We need the rear support of a bench-top potato press, 3,000 a year. Measure from the bench, the centre plane and the stand's inner face.

- Two 9.9 mm guide rods pass through at 65 mm each side, 128 mm up. Their rear shoulders end 8 mm behind the inner face, where a 16 mm washer and an M8 cap nut must bear on shoulder and stand together.
- A 2 mm sheet trough is welded to the inner face. Its 90° V has its inner apex 70.7 mm up and turns into level lips at 106 mm, which end 57 mm from centre. A lever lies through the V, so keep that open.
- A carriage on 20 mm sleeves round the rods must stop 7 mm before the inner face.
- M8 bench screws go 69 mm each side, 5 mm in front of the inner face.

A hard pull on the handle lifts each screw point with about 210 N, and the rods lift with up to 240 N together. Expect juice, salt and hand washing.

The rods need 8 mm of metal, the trough only an edge to weld to. That uneven need suits an investment casting in 304 stainless; flat sheet would need bosses welded on.

Above 90 mm the stand keeps its full 8 mm, so the ears are solid round their 10 mm bores. Below, a pocket leaves a 2.5 mm web with a 3 mm rim, which follows the V and backs the trough's weld. The outer face is 8 mm behind the inner one, so the washer meets shoulder and ear together.

Two pads, 12 x 8 mm, stand 7 mm forward below the rods and meet the sleeves' lower edges.

The foot is 165 x 25 x 3 mm. Its screws sit 16 mm outside the legs: 210 N x 16 mm on a 25 x 3 mm section gives about 90 MPa, below the 205 MPa yield. Slots of 11 x 8.5 mm allow for holes drilled by hand in the bench.

CAD program (CadQuery, mm):

```python
"""Rear stand."""

from math import sqrt
import cadquery as cq

ROD_Y, ROD_Z, SPAN = 65, 128, 210
BORE = 10
BORE_SINK = 11
STAND_T, WEB, RIM, EAR_R, CAST_R = 8, 2.5, 3, 8, 1
LEG_Y, WAIST_Z, SHOULDER_Z, WAIST_R = 53, 68, 99, 15
SOLID_Z = 90  # above this the stand keeps its full thickness, to carry the ears
FOOT_L, FOOT_W, FOOT_T, FOOT_R = 165, 25, 3, 10
BOLT_X, BOLT_Y, BOLT_SLOT = 5, 69, (11, 8.5)  # for M8 bench screws
PAD_W, PAD_H, PAD_Z = 12, 8, 118  # pads under the ears stop the sleeves at the rear end of the stroke
WINDOW = 81  # each flank of the V lies half of this from the midpoint between the rods
VEE = WINDOW / 2
LIP_Z = 106
SHEET_R = 3
APEX_Z = ROD_Z - VEE * sqrt(2)
PLATE_X = 158
SLEEVE_L = 45
PAD_L = SPAN - PLATE_X - SLEEVE_L


def stand_casting():
    """Web, rim, ears, stop pads and foot."""
    flank, outside = LIP_Z - APEX_Z, ROD_Y + EAR_R
    half = [(LEG_Y, 0), (LEG_Y, WAIST_Z), (outside, SHOULDER_Z), (outside, LIP_Z), (flank, LIP_Z)]
    corners = [*half, (0, APEX_Z), *[(-y, z) for y, z in reversed(half)]]

    ear = (
        cq.Workplane("YZ")
        .moveTo(ROD_Y - EAR_R, LIP_Z)
        .lineTo(ROD_Y - EAR_R, ROD_Z)
        .threePointArc((ROD_Y, ROD_Z + EAR_R), (outside, ROD_Z))
        .lineTo(outside, LIP_Z)
        .close()
        .extrude(-STAND_T)
    )
    stand = (
        cq.Workplane("YZ")
        .polyline(corners)
        .close()
        .extrude(-STAND_T)
        .union(ear)
        .union(ear.mirror("XZ"))
    )
    stand = (
        stand.edges("|X")
        .filter(lambda e: round(e.Center().z, 3) in (WAIST_Z, SHOULDER_Z))
        .fillet(WAIST_R)
    )
    stand = (
        stand.edges("|X")
        .filter(lambda e: abs(e.Center().y) < flank + 1)
        .fillet(SHEET_R)
    )
    stand = stand.edges("not |X").filter(lambda e: e.Center().z > CAST_R).fillet(CAST_R)

    pocket = (
        cq.Workplane("YZ")
        .polyline(corners)
        .close()
        .offset2D(-RIM, "intersection")
        .extrude(WEB - STAND_T)
        .cut(
            cq.Workplane(origin=(0, 0, SOLID_Z))
            .box(4 * STAND_T, 2 * FOOT_L, ROD_Z, centered=(True, True, False))
        )
        .edges("|X")
        .fillet(RIM / 2)
        .faces("<X")
        .edges()
        .fillet(CAST_R)
    )

    slots = (
        cq.Workplane()
        .pushPoints([(BOLT_X, -BOLT_Y), (BOLT_X, BOLT_Y)])
        .slot2D(*BOLT_SLOT, 90)
        .extrude(FOOT_T)
    )
    foot = (
        cq.Workplane(origin=(FOOT_W / 2 - STAND_T, 0, 0))
        .rect(FOOT_W, FOOT_L)
        .extrude(FOOT_T)
        .edges("|Z")
        .fillet(FOOT_R)
        .cut(slots)
    )

    pads = (
        cq.Workplane("YZ")
        .pushPoints([(-ROD_Y, PAD_Z), (ROD_Y, PAD_Z)])
        .rect(PAD_W, PAD_H)
        .extrude(PAD_L)
        .edges("|X")
        .fillet(2 * CAST_R)
    )
    return stand.cut(pocket).union(foot).union(pads)


stand = (
    stand_casting()
    .faces("<X")
    .workplane(origin=(-STAND_T, 0, ROD_Z))
    .pushPoints([(-ROD_Y, 0), (ROD_Y, 0)])
    .cskHole(BORE, BORE_SINK, 90)
)

result = stand
```
